Two insulated compartments, one above the other, open to the side of a hospital robot. One piece has to join their mouths, give the door seals a face and tie both to the cabinet. Quantity: 200 a year.

Datum: mid-width (y = 0, rear positive) and the deck (z = 0). The roof begins at z = 665.
- Compartments: thin stainless boxes, 380 × 262 mm inside, centred at z = 152 and 482. After welding they may be 2 mm out of place.
- Seals: 9 mm wide, 378 × 260 mm inside, centred on the boxes.
- Column threads, M4: y = -244 at z = 58, 334, 633; y = 244 at z = 334. Hinge screws, also M4, enter the rear column at z = 46, 76, 262, 292, 376, 406, 592, 622.
- Locks behind: M4 threads at y = -204 and -135, z = 315 and 645. Keep y = -190 to -154 open at each for a 15 mm high strike that swings in.
- Front cover: two tabs, each held by an M4 screw from the door side, at y = -216, z = 138 and 518.
- Pull on a shut door: 80 N. Dew and disinfectant.

The boxes are stainless and get welded on, so this is a flat laser-cut sheet of stainless steel 304, 1.52 mm thick and 512 × 654.5 mm. One flat sheet also gives both seals an unbroken face.

The two openings are 376 × 258 mm. They leave a 2 mm lip inside each box's edge, which gives the weld something to land on and hides the cut edge.

The boxes can stand out of place, so the holes to the columns and hinges are 8 mm for M4 screws. That lets the frame shift 2 mm each way before tightening, which is the worst case; 7.5 mm holes would stop 0.25 mm short of it. A 12 mm washer under each column screw spans the hole, just reaching its far edge at full shift, and the hinges span the others. The strikes hang on the doors, which the hinge screws tie to the column, and don't follow the frame. So the lock holes are 6 mm, with a 9 mm washer under each screw: each lock can be moved 1 mm toward its strike, and its own 1.2 mm of play takes up the other 1 mm. Holes of 4.5 mm would let it move only 0.25 mm, and leave it 0.55 mm short.

Two slots of 44 × 20 mm let the strikes swing in, with 2.5 mm above and below. A frame shifted by 2 mm still leaves them 0.5 mm; with only 1.2 mm above and below, it would put the slots' edges 0.8 mm into the strikes' way. The upper slot leaves a strip of only 4.5 mm at the top edge. Two 5.4 mm holes take clinch nuts for the cover's tabs, since the sheet is too thin to tap. The nuts shift with the frame by up to 2 mm, and the tabs' own 5.5 mm holes take up only 0.75 mm of that. The cover's designer is asked to make them 8 mm, under 12 mm washers, which takes up all of it.

The part in CadQuery (millimetres):

```python
"""Door frame. Drawn in the plane of the doors, z from the floor."""

import cadquery as cq

WALL = 3  # formed covers
SEAM = 3
BAND_TOP = 345
COVER_Z = BAND_TOP + SEAM
LOCK_HOLE = 6  # for M4: each lock can be moved 1 mm toward its strike
CLINCH_HOLE = 5.4
BAR = 20
DECK_TOP = BAND_TOP - WALL
LEVEL = 330
FRAME_T = 1.52
UPRIGHT_Y = 244
FRAME_Y = UPRIGHT_Y + BAR / 2
FRAME_SCREWS = [(-UPRIGHT_Y, 400), (-UPRIGHT_Y, 676), (-UPRIGHT_Y, 975), (UPRIGHT_Y, 676)]  # the hinges' screws hold it too
TOP_Z = DECK_TOP + 2 * LEVEL
LINER_Y = 190
LINER_H = 262
LINER_LIP = 2
PAD_T = 20
LINER_FLOOR_T = 0.76
FRAME_HOLE = 8  # for M4: the frame can shift 2 mm each way
LINER_Z = DECK_TOP + PAD_T + LINER_FLOOR_T
LOCK_Z = 657
LOCK_SCREW_Y = (-204, -135)
STRIKE_Y = -190
TAB_Z = (480, 860)
TAB_SCREW_Y = -216
DOOR_H = LEVEL - 4
DOOR_Z = COVER_Z + DOOR_H / 2
HINGE_Z = 108
HINGE_SCREW = 15
STRIKE_H = 15
SLOT_PLAY = 2.5  # above and below the strike, which doesn't shift with the frame
OPENING_Y, OPENING_H, OPENING_Z = LINER_Y - LINER_LIP, LINER_H - 2 * LINER_LIP, LINER_Z + LINER_H / 2

HINGE_HOLES = [z + s * HINGE_SCREW for z in (-HINGE_Z, HINGE_Z) for s in (-1, 1)]
HINGE_SCREW_Z = [DOOR_Z + level + z for level in (0, LEVEL) for z in HINGE_HOLES]
TAB_SCREWS = [(TAB_SCREW_Y, z) for z in TAB_Z]


def plates(points, width, height, radius):
    """Plates as thick as the frame, with round corners, centred on the points."""
    return (
        cq.Workplane("YZ")
        .pushPoints(points)
        .rect(width, height)
        .extrude(FRAME_T)
        .edges("|X")
        .fillet(radius)
    )


openings = plates([(0, OPENING_Z + level) for level in (0, LEVEL)], 2 * OPENING_Y, OPENING_H, 8)
slots = plates([(STRIKE_Y + 16, LOCK_Z + level) for level in (0, LEVEL)], 44, STRIKE_H + 2 * SLOT_PLAY, 1)

frame = (
    plates([(0, (COVER_Z + TOP_Z - 1.5) / 2)], 2 * FRAME_Y + 4, TOP_Z - COVER_Z + 0.5, 3)
    .cut(openings)
    .cut(slots)
    .copyWorkplane(cq.Workplane("YZ", origin=(FRAME_T, 0, 0)))
    .pushPoints(FRAME_SCREWS + [(UPRIGHT_Y, z) for z in HINGE_SCREW_Z])
    .hole(FRAME_HOLE)
    .copyWorkplane(cq.Workplane("YZ", origin=(FRAME_T, 0, 0)))
    .pushPoints([(y, LOCK_Z + level) for y in LOCK_SCREW_Y for level in (0, LEVEL)])
    .hole(LOCK_HOLE)
    .copyWorkplane(cq.Workplane("YZ", origin=(FRAME_T, 0, 0)))
    .pushPoints(TAB_SCREWS)
    .hole(CLINCH_HOLE)
)

result = frame
```
